Power and safety electrics of a driverless truck sit together on one tray above its drive motor.

- Datum: steering axis; x forward, heights from the floor.
- It hangs between side plates whose inner faces are at y ±330, give or take a little from welding. M6 screws come from outside at x -110 and 220, height 905. Nuts inside can't be reached.
- Room: x -174 to 268, height 845 to 1,005. The tallest unit is 85 mm.
- Units, length × width: 160 × 200, 150 × 180, 100 × 240, 100 × 160, 100 × 150, 100 × 90, 60 × 100, two 60 × 90, 50 × 180, 40 × 120. M5 screws lie 7 mm inside the width and, on units 100 long or more, 10 mm inside the length; shorter units have one pair at mid-length. Total 8.4 kg.
- A 100 × 140 board on six M3 standoffs.
- The motor's cables pass down the steering axis through a grommet for an 80 mm hole.
- Yearly need: 200.

Eleven units and a board need many threads and no nuts. A 6 mm plate of S235 gives M5 screws room for seven turns of thread, so all 34 unit holes and the six M3 holes are tapped straight into the floor.

The tray is laser-cut and bent into a shallow channel, 425 mm long, with sides 62 mm high. The sides take the M6 side screws in threads of their own and stiffen the floor. Over its sides the channel measures 656 mm, 2 mm less than the gap on each side; shims there take up what welding does to the side plates.

With the floor's top at 869 mm, the 85 mm unit ends at 954 and leaves about 50 mm for cables above. The 80 mm hole sits exactly on the steering axis, so the motor's cables twist there rather than swing. Zinc plating keeps the threads free of paint.

The model, in FreeCAD:

```python
"""Electrical tray. Here x counts from the load wheels' axle, so the steering axis lies at DRIVE_X; z counts from the floor."""

import FreeCAD as App
import Part
from FreeCAD import Vector

SIDES = (-1, 1)
Y, Z = Vector(0, 1, 0), Vector(0, 0, 1)
PLATE_IN = 330
DRIVE_X = -1010
TRAY_T, TRAY_SHIM, TRAY_SIDE, TRAY_SCREW_UP = 6, 2, 62, 42
PANEL_X, PANEL_Z, PANEL_PORT = (-1175, -750), 863, 80
TRAY_SCREWS = [(x, PANEL_Z + TRAY_SCREW_UP) for x in (-1120, -790)]
UNITS = {  # on the electrical tray: middle x, y; length, width, height; terminals, signal sockets
    "Traction drive": (-1075, -205, 160, 200, 70, 5, 4),
    "Pump controller": (-850, -215, 150, 180, 60, 4, 4),
    "Steering drive": (-1105, 225, 100, 150, 45, 5, 4),
    "Converter": (-975, 225, 100, 160, 40, 4, 1),
    "Safety relay": (-1118, 22, 100, 240, 85, 0, 27),
    "Main contactor": (-890, -30, 60, 100, 85, 2, 2),
    "Main fuse": (-800, -30, 40, 120, 40, 2, 0),
    "Precharge relay": (-890, 78, 60, 90, 45, 2, 1),
    "Charge contactor": (-800, 78, 60, 90, 75, 2, 1),
    "Branch fuses": (-960, -205, 50, 180, 40, 6, 0),
    "CAN hub": (-990, 95, 100, 90, 30, 0, 6),
}
BOARD_AT = (-835, 200)
BOARD_HOLES = [(x, y) for x in (-45, 45) for y in (-65, 65)] + [(-32, 11), (25, 11)]


def holes(d, starts, way, depth):
    return [Part.makeCylinder(d / 2, depth, Vector(*p), way) for p in starts]


def rounded_block(x, y, z, top, radius):
    """A block from -y to y, its two long lower edges rounded."""
    block = Part.makeBox(x[1] - x[0], 2 * y, top - z, Vector(x[0], -y, z))
    lower = [e for e in block.Edges
             if abs(e.CenterOfMass.z - z) < 0.001 and abs(abs(e.CenterOfMass.y) - y) < 0.001]
    return block.makeFillet(radius, lower)


def unit_holes(name):
    length, width = UNITS[name][2:4]
    return [(x, s * (width / 2 - 7)) for s in SIDES for x in ((0,) if length < 100 else (10 - length / 2, length / 2 - 10))]


def tray(x, z, screws):
    """It hangs between the side plates, on shims that take up their spacing."""
    y, top = PLATE_IN - TRAY_SHIM, z + TRAY_SIDE
    outside = rounded_block(x, y, z, top, 2 * TRAY_T)
    inside = rounded_block(x, y - TRAY_T, z + TRAY_T, top, TRAY_T)
    return outside.cut(inside).cut(holes(6, [(along, -y, up) for along, up in screws], Y, 2 * y))


panel = tray(PANEL_X, PANEL_Z, TRAY_SCREWS)
cutters = holes(PANEL_PORT, [(DRIVE_X, 0, PANEL_Z)], Z, TRAY_T)
cutters += holes(5, [(u[0] + x, u[1] + y, PANEL_Z) for name, u in UNITS.items() for x, y in unit_holes(name)], Z, TRAY_T)
cutters += holes(3, [(BOARD_AT[0] + x, BOARD_AT[1] + y, PANEL_Z) for x, y in BOARD_HOLES], Z, TRAY_T)

result = panel.cut(cutters)
Part.show(result)
```
